In a small robot car a 9 V block battery lies flat between a base plate and a circuit board, 20 mm apart. Two of these parts, fixed under the board, keep it there.

- Battery: 26.5 mm wide, 48.5 mm long, and 15.5 to 17.5 mm thick depending on the make. It slides in and out sideways, along its width.
- Together the two parts press it on the plate with 4 to 30 N, and stop it from sliding either way.
- A child pushes it out with a finger, without tools.
- The board reaches 25 mm to each side of the battery's middle in the sliding direction. Solder tails stand 0.8 mm out of its underside.
- The two parts stand 14 mm apart along the battery's length. A flat cable 8 mm wide passes between them, over the middle of the battery.
- 6,000 parts a year.

The gap above the battery varies from 2.5 to 4.5 mm, so the part has to be a soft spring with a long stroke. EPDM sponge does it in one piece. Its seat is 5 mm deep when free, so a block squeezes it by 10 to 50%. Two pads of 27 x 10 mm with 20 kPa at a quarter squeeze give 0.020 x 540 = 11 N. I expect 5 to 25 N over the range, to be tested. The solder tails sink into the sponge.

One profile does the rest. Behind the battery a stop reaches 11 mm down. In front a lip reaches 8.5 mm down, with a ramp on its outer side, so the block lifts it on the way in. A finger between the two stops pushes the block out under the lips.

The profile is constant over 10 mm, so a steel-rule die cuts it from a strip in one stroke. The straight edge, 46 mm long, is glued to the board. The 10 mm thickness leaves the middle free for the cable.

CAD program (build123d, mm):

```python
"""Battery pad. x runs from the battery's middle toward the stop, y up; the edge at y = 0 is glued under the circuit board."""

from build123d import *

BATTERY_W = 26.5
PAD_T = 10
PAD_R = 0.5
PAD_X = BATTERY_W / 2 + 0.25
PAD_SEAT, PAD_LIP, PAD_STOP = 5, 8.5, 11  # depths under the circuit board
PAD_CORNERS = [(-PAD_X - 11, 0), (-PAD_X - 11, -2.5), (-PAD_X - 2, -PAD_LIP), (-PAD_X, -PAD_LIP), (-PAD_X, -PAD_SEAT),  # ramp and lip
               (PAD_X, -PAD_SEAT), (PAD_X, -PAD_STOP), (PAD_X + 4, -PAD_STOP), (PAD_X + 8, 0)]  # stop

with BuildPart() as pad:
    with BuildSketch() as outline:
        Polygon(*PAD_CORNERS, align=None)
        fillet(outline.vertices(), PAD_R)
    extrude(amount=PAD_T)

result = pad.part
```
